- Closes the free end of a caliper's adjusting screw and stops the nut from running off.
- The screw is M3 × 0.5 and reaches 3.0 mm beyond the plane where the nut must stop.
- The nut's rear face is flat, with a 3.1 mm bore around the screw.
- The end sticks out from the tool, so it must not scratch hands or catch on cloth.
- A knock of 20 N may come from the side. It must not unscrew in use.
- Handled daily with damp, oily fingers.
- 3,000 a year.

An end that sticks out should have no edges, so this is a ball, 5.9 mm across. It is turned from free-cutting steel 11SMnPb30, since it carries little load, then tumbled and plated against damp hands.

One side is cut flat, 2.4 mm from the centre. The flat is 3.4 mm across, just wider than the nut's 3.1 mm bore, and it gives the drill a square start.

The hole is blind, so the outside stays whole. It is tapped 3.8 mm deep for 3.0 mm of screw, so the screw never bottoms on the thread's end. The drill goes to 4.55 mm to give the tap room, which leaves 0.8 mm of metal at the top and 0.46 mm at the rim of the hole's floor. The floor must be cut flat, with a flat-ended drill: a common 118° point would reach 0.75 mm deeper and leave only 0.05 mm. The tap is a bottoming one, with a lead of 1.5 threads, or 0.75 mm. It must stop 0.25 mm off the floor, or it may break there: the last 0.25 mm of the 3.8 mm is then not quite full thread, but the screw needs only 3.0 mm.

Thread-locker holds it, which needs no cross hole or flats. Drilling, tapping and forming are done in one chucking, so the thread is true to the ball.

The model, in FreeCAD:

```python
"""End ball. Origin at the ball's centre; the nut stops at the flat, z = -2.4, and the screw enters there toward +Z."""

import FreeCAD as App
import Part
from FreeCAD import Vector

SCREW_D, PITCH = 3, 0.5
BALL_D, BALL_FLAT = 5.9, 2.4
BALL_TAPPED = 3.8
BALL_DRILLED = 4.55

flat_centre = Vector(0, 0, -BALL_FLAT)

ball = Part.makeSphere(BALL_D / 2)
below_flat = Part.makeBox(
    BALL_D, BALL_D, BALL_D, Vector(-BALL_D / 2, -BALL_D / 2, -BALL_FLAT - BALL_D)
)
ball = ball.cut(below_flat)
ball = ball.cut(Part.makeCylinder(SCREW_D / 2, BALL_TAPPED, flat_centre))
ball = ball.cut(Part.makeCylinder((SCREW_D - PITCH) / 2, BALL_DRILLED, flat_centre))

result = ball
Part.show(result)
```
